Two people in wet gloves lift a 36 kg underwater vehicle by this part, and one of them may take it all for a moment: 350 N straight up.

It stands on the vehicle's centre line, on a 3 mm aluminium deck 748 mm long. Datum: middle of the deck's top. Foam floats 32 mm thick cover the deck; they will be slotted to suit your part, and carry no load. The deck may be drilled on the centre line, but it is open from 52 to 168 mm either side of the datum, and a plate 6 mm thick crosses it from 180 to 205 mm. Below it 4 mm is free for screw heads, and the deck is off the hull when you fit the part. The vehicle's crate leaves 150 mm above the deck.

Salt water, sun, knocks. We need 40 a year.

A plate on edge, 20 mm thick and 670 mm long, puts its depth in line with the lift. HDPE is warm to the hand, survives knocks and can be routed from sheet with no tooling.

Three legs pass through the floats. Between them, over the plates, two hand slots 125 mm long end 82 mm above the deck, which leaves 50 mm over the foam for gloved fingers. The bar above is 18 mm deep. With 350 N in mid-span and no help from the ends, the moment is 350 x 125 / 4 = 10.9 N m. That gives about 11 MPa, under half of HDPE's yield. All edges in the hand are rounded at 4 mm.

A hand in a work glove wants about those 50 mm. A plate 18 mm lower, with the same bar, would leave the fingers only 32 mm. The fin ends 110 mm above the deck, within the crate's 150 mm.

Six M6 screws from below go 27 mm into the legs. Threads in HDPE creep under lasting load, so a seventh, longer screw in the middle leg reaches a steel cross dowel 42 mm up. The top slopes down at the bow and rises to a fin at the stern.

The part in CadQuery (millimetres):

```python
"""Handle, drawn lying on its side: x runs to the bow, y up from the deck's top (FORE in the code), and z to starboard from the port face, so the vehicle's centre line is at z = 10."""

import cadquery as cq

PITCH = {2: 0.4, 2.5: 0.45, 3: 0.5, 4: 0.7, 5: 0.8, 6: 1, 10: 1.5, 12: 1, 112: 1.5}  # M12 and M112 are fine, the others coarse
CLEAR = {2: 2.4, 2.5: 2.9, 3: 3.4, 4: 4.5, 5: 5.5, 6: 6.6, 8: 9}
FORE = (0, 1, 0)
HANDLE_T, HANDLE_L, HANDLE_H, HANDLE_EDGE = 20, 335, 100, 4  # half length, height over the deck
FIN_H, FIN_ROOT, FIN_RAKE, FIN_R, NOSE_START, NOSE_H = 111, 232, 8, 10, 180, 66
GRIP_FROM = 85
GRIP_TO = 210
GRIP_H = 82  # 50 over the foam, for a hand in a work glove
GRIP_R = 10
HANDLE_SCREWS = (-305, -240, -35, 35, 240, 305)
DOWEL_D, DOWEL_H, DOWEL_SCREW_L = 10, 42, 50  # the cross dowel in the handle's middle leg
GLUE_GAP = 0.1


def drilled(*corners):
    """What a hole up from the deck takes away, from its half section (radius, y)."""
    return cq.Workplane("XY").polyline(corners).close().revolve(360, (0, 0, 0), FORE)


def blind_tap(d, grip):
    """The tapped hole for a screw that goes grip deep."""
    depth = round(grip + 1.6 * PITCH[d], 1)
    core_depth = depth + 2 * PITCH[d]
    r = d / 2
    core_r = r - PITCH[d] / 2
    return drilled((0, -1), (r, -1), (r, depth), (core_r, depth), (core_r, core_depth), (0, core_depth + 0.6 * core_r))


# From the side, bow to the right: three legs, two hand slots, a fin at the stern.
handle = (
    cq.Workplane("XY")
    .moveTo(-FIN_ROOT, HANDLE_H)
    .lineTo(NOSE_START, HANDLE_H)
    .tangentArcPoint((HANDLE_L, NOSE_H - 4), relative=False)
    .lineTo(HANDLE_L, 0)
    .lineTo(-HANDLE_L, 0)
    .lineTo(-HANDLE_L, NOSE_H)
    .lineTo(FIN_RAKE - HANDLE_L, FIN_H)
    .close()
    .extrude(HANDLE_T)
)
for (x, y), radius in (
    ((-FIN_ROOT, HANDLE_H), 6 * FIN_R),
    ((FIN_RAKE - HANDLE_L, FIN_H), FIN_R),
    ((-HANDLE_L, NOSE_H), 6 * FIN_R),
    ((HANDLE_L, NOSE_H - 4), FIN_R),
):
    handle = handle.edges("|Z").edges(cq.selectors.NearestToPointSelector((x, y, HANDLE_T / 2))).fillet(radius)

slots = (
    cq.Workplane("XY")
    .rarray(GRIP_FROM + GRIP_TO, 1, 2, 1)
    .rect(GRIP_TO - GRIP_FROM, 2 * GRIP_H)
    .extrude(HANDLE_T)
    .edges("|Z")
    .fillet(GRIP_R)
)
handle = handle.cut(slots)
handle = handle.edges("<Z or >Z").filter(lambda e: e.Center().y > 0.01).fillet(HANDLE_EDGE)

screw_hole = blind_tap(6, 27)
for x in HANDLE_SCREWS:
    handle = handle.cut(screw_hole.translate((x, 0, HANDLE_T / 2)))

r = CLEAR[6] / 2
dowel_screw_hole = drilled((0, -1), (r, -1), (r, DOWEL_SCREW_L), (0, DOWEL_SCREW_L + 0.6 * r))
dowel_hole = cq.Workplane("XY").center(0, DOWEL_H).circle((DOWEL_D + GLUE_GAP) / 2).extrude(HANDLE_T)
handle = handle.cut(dowel_screw_hole.translate((0, 0, HANDLE_T / 2))).cut(dowel_hole)

result = handle
```
